A drone's payload can has a removable cup, and this fixed ring, 27 mm high between cup and lid, is what the cup locks into by hand. The lid lies on top and is held by M3 screws at radius 68 mm, at ±45° and ±135°, entering 5 mm, and a driver must pass up through the ring 65 mm out and 12 mm either side of those lines. From the lower edge, the cup's neck enters 11 mm; it is 140.8 mm across and has three evenly spaced lugs of 21° that reach 144.4 mm, with undersides rising outwards at 45° from a height of 2.1 mm, and it turns by 26° to lock. There a stop and a sprung catch on the neck, 20.5° apart, hold one of the ring's lugs between them; the catch stands out 1.1 mm from the neck. The cup pulls down with 8 N in a jerk and presses up with 59 N on landing; ten a year.

Two loads need two paths: a small pull from the cup, and a larger push when the drone lands. The plain lower rim takes the push over its whole circumference, and three lugs take the pull.

The wall is 1.8 mm thick, with a 145 mm bore that clears the cup's lugs by 0.3 mm. The ring's own lugs, 20° long, reach in to 141.4 mm and so overlap the cup's by 1.5 mm. Each carries under 3 N. Their 45° upper faces match the cup's and draw it central.

Four brackets, 9 mm wide, hold brass inserts for the lid's screws. They are narrow enough for the driver to pass beside them, and their undersides slope at 45°, above the cup's neck.

I print it in PETG on its lower rim. The lugs then lie on the bed, the brackets need no support, and the mating edge comes out flat.

CAD program (build123d, mm):

```python
"""Collar. The smooth upper quarter of the can, with the female half of the bayonet."""

from math import cos, radians, sin
from build123d import *

ARM_ANGLES = (315, 135, 45, 225)    # from the nose: rotors 1 to 4
M3_INSERT_D = 4
M3_INSERT_L = 6
LEAD_IN = 0.3
SEAM_Z = 73
LID_Z = 100
NECK_R = 70.4
COLLAR_R, COLLAR_BORE_R = 74.3, 72.5
LUGS = 3
LUG_ANGLE = 20
LUG_LAND = 2
PLAY = 0.3
LID_SCREW_R = 68
UP = (Align.CENTER, Align.CENTER, Align.MIN)


def turned(x, y, angle):
    a = radians(angle)
    return x * cos(a) - y * sin(a), x * sin(a) + y * cos(a)


def on_arms(points):
    """Points given along an arm, for all four arms."""
    return [turned(x, y, a) for a in ARM_ANGLES for x, y in points]


LID_SCREWS = on_arms([(LID_SCREW_R, 0)])

height, lug_r = LID_Z - SEAM_Z, NECK_R + PLAY
with BuildPart() as collar:
    Cylinder(COLLAR_R, height, align=UP)
    chamfer(collar.edges().sort_by(Axis.Z)[0], LEAD_IN)
    Hole(COLLAR_BORE_R)
    chamfer(collar.edges().group_by(Axis.Z)[0].sort_by(SortBy.RADIUS)[0], 0.5)
    for i in range(LUGS):
        with BuildSketch(Plane.XZ.rotated((0, 0, i * 360 / LUGS - LUG_ANGLE / 2))):
            Polygon((lug_r + 0.5, 0), (COLLAR_BORE_R + 0.7, 0), (COLLAR_BORE_R + 0.7, LUG_LAND + COLLAR_BORE_R + 0.7 - lug_r),
                    (lug_r, LUG_LAND), (lug_r, 0.5), align=None)
        revolve(axis=Axis.Z, revolution_arc=LUG_ANGLE)
    # Brackets for the lid's screws
    for angle in ARM_ANGLES:
        with BuildSketch(Plane.XZ.rotated((0, 0, angle))):
            inner, outer = LID_SCREW_R - 4.5, COLLAR_BORE_R + 0.5
            Polygon((inner, height), (inner, height - 9), (outer, height - 9 - outer + inner), (outer, height), align=None)
        extrude(amount=4.5, both=True)
    with Locations(*[(x, y, height) for x, y in LID_SCREWS]):
        Hole(M3_INSERT_D / 2, M3_INSERT_L + 2)

result = collar.part
```
